This is the body of a spring balancer that helps a robot's arm carry its weight: springs 230 mm across work inside it against a piston whose guide strip measures 237.3 mm, and it swings on two bosses 67.7 mm in diameter, welded on opposite sides with their flat inner ends 123 mm from its centre line. From the axis of those bosses, the rear cover's shoulder bears 204 mm behind and the front cover's 364 mm in front, each with a 237.3 mm spigot 4 mm long, and eight 10 mm tie rods on a 267 mm circle clamp the covers. The springs load it with up to 25 kN along its length, millions of times, in a dusty body shop; 3,000 are needed a year.

The piston needs a smooth, round bore, and welding the bosses on will pull it out of shape. So I start from precision tube, 254 mm outside with an 8.5 mm wall, and hone the bore from 237 to 237.6 mm after welding. That leaves 0.3 mm of play on the diameter for guide strip and spigots.

The load hardly matters to the wall: 25 kN on 6,330 mm² is 4 MPa. The wall is there for the bosses. Each stands in a flat-bottomed seat, 68 mm across and 4 mm deep at the crown, which locates it for welding. Under the seat 4.2 mm of wall remain, so the bore isn't broken.

The outside stays 1.5 mm clear of the tie rods. Both ends are sawn square at 568 mm and need no threads or flanges, as the rods hold the covers. S355 welds well.

CAD program (CadQuery, mm):

```python
"""Balancer can."""

import cadquery as cq

CAN = 254
CAN_FROM = -204
CAN_TO = 364
CAN_BORE = 237.6  # honed after welding
CAN_SEAT = 123  # the bosses stand in shallow seats that leave the bore unbroken
CAN_BOSS_D = 68

can = (
    cq.Workplane("XY", origin=(0, 0, CAN_FROM))
    .circle(CAN / 2)
    .circle(CAN_BORE / 2)
    .extrude(CAN_TO - CAN_FROM)
)

for side in (1, -1):
    seat = (
        cq.Workplane("XZ", origin=(0, -side * CAN_SEAT, 0))
        .circle(CAN_BOSS_D / 2)
        .extrude(side * (CAN / 2 - CAN_SEAT + 0.5))
    )
    can = can.cut(seat)

result = can
```
